A guard rail of 50 mm titanium tube runs round the bow of a seabed station. At the front, two supports a year have to carry it from the cage's posts. Each post is a titanium grade 2 tube, 60 mm wide, with a flat front face. The rail's centre line runs level, across the front, 200 mm ahead of that face.

Someone climbing on deck may put 1 kN downward on the rail at a support, or push it toward the post. Forces along the rail are taken by other supports at the sides. The rail is offered up from the front. Sea water, down to 2,000 m.

The load acts downward, so I stand a flat plate on edge, where it is stiffest. At the post 1 kN × 200 mm is 200 N·m. With 8 mm of thickness and 80 mm of height that gives 23 MPa, far below the 275 MPa yield of titanium grade 2.

The moment falls toward the rail, so the plate tapers to 62 mm there. Its end is cut to the rail's 25 mm radius and stops 6 mm short of the rail's centre. The rail can then be pushed in from the front, and it rests in nearly half a circle while it is welded. The lips above and below are still nearly 7 mm high at their tips.

At 8 mm the plate sits well within the 60 mm post, with room for a weld on both sides. One laser-cut profile does it, with no bending or drilling. Straight from the laser its edges would be sharp, just where a climber's hand grips the rail. So the outline is broken by 0.3 mm on both faces before the plate is welded in.

CAD program (build123d, mm):

```python
"""Front bracket, drawn lying flat: x runs forward from the post's front face, y upward from the height of the rail's centre."""

from build123d import *

DECK_PLATE = 8
EDGE_BREAK = 0.3  # a climber's hand meets this plate
HALF_WIDTH = 1250
BOW_X = 810
BOW_Y = -530
BOW_R = HALF_WIDTH - BOW_X
FRONT_Y = BOW_Y - BOW_R
RAIL_D = 50
RAIL_Y = -1170
reach = FRONT_Y - RAIL_Y

with BuildPart() as part:
    with BuildSketch():
        Polygon((0, -40), (reach - 6, -RAIL_D / 2 - 6), (reach - 6, RAIL_D / 2 + 6), (0, 40), align=None)
        with Locations((reach, 0)):
            Circle(RAIL_D / 2, mode=Mode.SUBTRACT)
    extrude(amount=DECK_PLATE)
    # The outline is broken on both faces, before welding
    chamfer([edge for face in part.faces().filter_by(Plane.XY) for edge in face.edges()], EDGE_BREAK)

result = part.part
```
